Each end of a steel tube that keeps a hood straight needs something to rest on. The tube is 15 mm wide, and its underside is at z = 337 above the bench. The hood's end is an 8 mm acrylic sheet, and the tube stops 1 mm short of its inner face. No further screw may pass through the hood's end.

The tube brings 27 N to each end, always downward and for the machine's whole life. Hands reach past this place when racks are loaded. Solvent vapour is present. We need 400 a year.

With no screws allowed, the seat is cemented on. Acrylic is the natural choice, since solvent cement fuses it to the acrylic end and both grow alike with heat.

It is routed from 10 mm sheet, 25 mm wide and 20 high. The tube stops 1 mm short, so it bears on 9 mm of the top edge, with 5 mm of seat to spare on either side of its 15 mm.

The joint is about 480 mm². The 27 N shear it with 0.06 MPa. They also act 5.5 mm out from the joint and try to peel it at the top: 27 x 5.5 / (25 x 20² / 6) = 0.09 MPa. Both are small enough for a load that never goes away.

The two lower corners are rounded to 6 mm for the hands that pass.

The model, in OpenSCAD:

```openscad
// Hood seat. Cemented to the hood's end, under the steel tube.
// Here z = 0 is the seat's top edge, which lies 337 above the bench; x runs through its thickness, from the middle.

$fn = 96;

BLOCK_T = 10;
SEAT = [25, 20];
CORNER_R = 6;

// The seat's face, with its two lower corners rounded.
module outline() {
    hull() {
        translate([-SEAT[0] / 2, -SEAT[1] + CORNER_R])
            square([SEAT[0], SEAT[1] - CORNER_R]);
        for (side = [-1, 1])
            translate([side * (SEAT[0] / 2 - CORNER_R), -SEAT[1] + CORNER_R])
                circle(r = CORNER_R);
    }
}

rotate([90, 0, 90])
    linear_extrude(height = BLOCK_T, center = true)
        outline();
```
